- An emergency weight hangs under a beam inside an underwater vehicle. This part steadies it while the vehicle rolls and pitches, and lets it fall out freely at up to 30° of tilt.
- Datum: the beam's underside, on the weight's axis, downward.
- Weight: painted steel cylinder, 90 diameter, 196 long, 10 kg, top at 1.5. It is pushed up by hand from below.
- Beam: aluminium, with four 6.6 holes at radius 52 on the diagonals, for M6 screws from above.
- The hull skin is a cylinder along the hull, 205 in inside radius. Its inside is 197 below the datum under the weight's axis, and 189 at 58 to either side. It has a round opening of 98 under the weight.
- Room along the hull: 170.
- Sideways load: the weight at 2 g, 200 N.
- Sea water and months without movement; 12 a year.

After months in salt water the weight still has to slide, so the guide may neither rust nor seize. I turn it from acetal, which is slippery and takes up little water.

The bore is 92 mm, 1 mm clear all round. If acetal swells by 0.2%, that changes the bore by only 0.2 mm. At 30° of tilt the weight leans on the wall with half its force, and friction of 0.3 is far below what pulls it out.

The tube is 180 mm long, so it guides most of the weight and stops 17 mm short of the skin fore and aft, and 9 mm short at the sides, where the skin curves up. A 3 mm chamfer at the mouth leads the weight in from below. The outside is 116 mm. That makes a 12 mm wall, with the four M6 threads, 18 mm deep, in its middle.

The model, in CadQuery:

```python
"""Weight guide. z = 0 is the beam's underside, and z points up."""

import math
import cadquery as cq

DIAGONALS = (45, 135, 225, 315)
BEAM_BOLT_R = 52
GUIDE_D, GUIDE_BORE, GUIDE_L = 116, 92, 180
PITCH = {3: 0.5, 4: 0.7, 5: 0.8, 6: 1, 8: 1.25, 10: 1.5, 12: 1.75, 16: 2}


def polar(clock, r):
    return r * math.sin(math.radians(clock)), r * math.cos(math.radians(clock))


def tapped(m, thread):
    """Cutter for a tapped hole down from z = 0, with its drill point."""
    r, depth = round(m - PITCH[m], 2) / 2, thread + 3 * PITCH[m]
    return turn([(0, 1), (m / 2, 1), (m / 2, -thread), (r, -thread), (r, -depth), (0, -depth - 0.6 * r)])


def turn(points):
    """Round piece from the (radius, z) points of its half section."""
    return cq.Workplane("XZ").polyline(points).close().revolve(360, (0, 0, 0), (0, 1, 0))


BEAM_BOLTS = [polar(c, BEAM_BOLT_R) for c in DIAGONALS]
GUIDE_INSIDE = [(GUIDE_BORE / 2 + 3, -GUIDE_L), (GUIDE_BORE / 2, 3 - GUIDE_L), (GUIDE_BORE / 2, 0)]

guide = turn([*GUIDE_INSIDE, (GUIDE_D / 2, 0), (GUIDE_D / 2, -GUIDE_L)])
for x, y in BEAM_BOLTS:
    guide = guide.cut(tapped(6, 18).translate((x, y, 0)))

result = guide
```
